Where a robot's wrist bends, one side runs in a support bearing, and two leads of 5 and 4 mm must pass through the middle of it; this part joins wrist, bearing and leads. From a ledge in the wrist at z = 0, 35 mm in bore, a press seat of 39.95 mm reaches to z = 13 mm, a 40 mm lip seal runs at 16.5 to 20.5, and a 40 x 52 x 7 mm ball bearing sits at 21 to 28, its outer ring bonded into the forearm; a rubber plug, 32 mm across and 10 mm long, grips the leads and goes in from outside. The wrist swings by 140 degrees each way and loads the bearing with about 500 N. Bearing and part go in together, must come out again for service, and 80 a year are needed.

Seat, seal and bearing all want 40 mm, so one outside diameter serves them, and a lathe makes the sleeve in a single piece from C45 bar, blackened afterwards. The sleeve is 30.5 mm long. A 44 mm collar at its outer end, from z = 28, stops the bearing, which is pushed on from the inner end on the bench.

Inside, a 32 mm bore takes the rubber plug down to a step at z = 8, where the bore narrows to 29 mm. The plug then can't slip into the wrist.

That narrower end has a second use. The wrist's ledge is open to 35 mm, so 3 mm of the sleeve's end face stands free all round, and a puller's claws can hook behind it. They draw out the sleeve alone: the collar holds only the bearing's outer face, so the bonded bearing stays in the forearm. Once the wrist is away, it is warmed, pushed out from the wrist's side and renewed.

The wall is 4 mm at its thinnest. With 500 N acting 11.5 mm beyond the press seat, it sees 500 x 11.5 / 3,710 = 1.5 MPa of bending. The press fit asks far more: 40.01 mm in a 39.95 mm seat, in an aluminium boss 82 mm across, gives a pressure of about 32 MPa, and squeezes the wall with 2 x 32 x 40² / (40² - 32²) = 178 MPa. C45 bar yields at about 300 MPa, so the wall holds, and the bores set the sizes.

The part in CadQuery (millimetres):

```python
"""Cable sleeve."""

import cadquery as cq

LEAD_IN = 0.6
RING_PRESS = 0.01

SUPPORT_BEARING = ("6808", 40, 52, 7)
INSERT_D = 32
INSERT_Z = (8, 18)
SLEEVE_PROFILE = [(INSERT_D - 3, 0), (SUPPORT_BEARING[1] + RING_PRESS, 0), (SUPPORT_BEARING[1] + RING_PRESS, 28), (44, 28), (44, 30.5),  # its inner end stands free for the claws of a puller
                  (INSERT_D, 30.5), (INSERT_D, INSERT_Z[0]), (INSERT_D - 3, INSERT_Z[0])]

# both ends, the collar's rim and the edges of the narrow bore
OUTER_CORNERS = (
    cq.selectors.StringSyntaxSelector("<Z or >Z")
    + cq.selectors.RadiusNthSelector(0)
    + cq.selectors.RadiusNthSelector(-1)
)

result = (
    cq.Workplane("XZ")
    .polyline([(d / 2, z) for d, z in SLEEVE_PROFILE])
    .close()
    .revolve(360, (0, 0, 0), (0, 1, 0))
    .edges(OUTER_CORNERS)
    .chamfer(LEAD_IN)
)
```
